The brush roller of a robot vacuum needs a stiff tube inside it, 153 mm long between the flanges of its two end plugs. Each nylon plug enters 8 mm deep with a spigot 16.85 mm across, cut by two opposite slots 1.7 mm wide at its tip, 1.5 at the flange, and open inward to radius 7, and is joined for life; one plug brings in the drive, 0.045 N m at 1,200 rpm and 0.2 N m when hair stalls it. A rubbery sleeve 24.6 mm across is moulded over the tube before the plugs go in, and must not slip or be thinner than 1.2 mm anywhere. Production is 200,000 a year, and the roller is washed now and then. In the robot it has 0.6 mm of end play.

Nylon 6, because the plugs are nylon and can be welded on, and because it stays firm when the hot sleeve is moulded round it. The sleeve's grade must be one that bonds to nylon.

Nylon grows as it takes up water: by about 0.7% from the dry moulding to room air, which is 1.1 mm over this length and more than the end play. A tube moulded to 153 mm dry would pinch the roller. So the model shows the tube in room air, with 153 mm between its end faces. The mould is cut for one that comes out 1.1 mm shorter, 151.9 mm when dry, on top of the usual allowance for shrinkage.

A long tube needs draft, so I part it at mid-length. Outside it is 22 mm across in the middle and 20.4 at the ends, which leaves the sleeve at least 1.3 mm. A core pin from each end forms the bore, 17 mm at the mouths and 15.4 in the middle. The wall grows from 1.7 to 3.3 mm.

The flanges are flat and the spigots are loose in the bore, so on plain end faces an ultrasonic weld would have no edge to melt. Each end face therefore has a pointed ridge 0.5 mm high and 0.6 wide at its foot, running round the middle of its 1.7 mm width. Its melt spreads to a film of at most 0.5 × 0.6 / 2 / 1.7 = 0.09 mm, so the two welds take less than 0.2 of the 0.6 mm of end play. I ask the sleeve's designer for a mould that clears the ridges.

Two keys run along the bore and enter the plugs' slots. They are 1.3 mm wide at the mouth and about 1.5 at the spigot's tip, inside the slots with about 0.1 mm to spare on either side. With that play the weld carries the torque first. Should it crack, each key takes 0.2 / (2 × 0.0077) = 13 N at stall over nearly 8 mm of length, and the roller still turns. The keys stop 0.5 mm short of the ends.

The model, in CadQuery:

```python
"""Roller core."""

import math
import cadquery as cq

DRAFT = 0.6
ROLLER_L = 153  # between the end faces, in room air; dry from the mould it is 151.9
RIDGE_R, RIDGE_W, RIDGE_H = 9.35, 0.6, 0.5  # the ridge on each end face, which melts in the weld

half_l = ROLLER_L / 2
narrowing = math.tan(math.radians(DRAFT)) * half_l

# the upper half of the tube: the outside narrows toward the end, the bore toward mid-length
# a pointed ridge on each end face starts the weld to the plug's flange
core = (
    cq.Workplane("XZ")
    .polyline([
        (17 / 2 - narrowing, 0),
        (22 / 2, 0),
        (22 / 2 - narrowing, half_l),
        (RIDGE_R + RIDGE_W / 2, half_l),
        (RIDGE_R, half_l + RIDGE_H),
        (RIDGE_R - RIDGE_W / 2, half_l),
        (17 / 2, half_l),
    ])
    .close()
    .revolve(360, (0, 0, 0), (0, 1, 0))
)

# two keys run along the bore
key = (
    cq.Workplane("XY")
    .moveTo((6.4 + 10) / 2, 0)
    .rect(10 - 6.4, 2 * 1.45)
    .extrude(half_l - 0.5, taper=DRAFT)
)
core = core.union(key).union(key.mirror("YZ"))

# the tube's two ends are alike, up and down z from its mid-length
result = core.union(core.mirror("XY"))
```
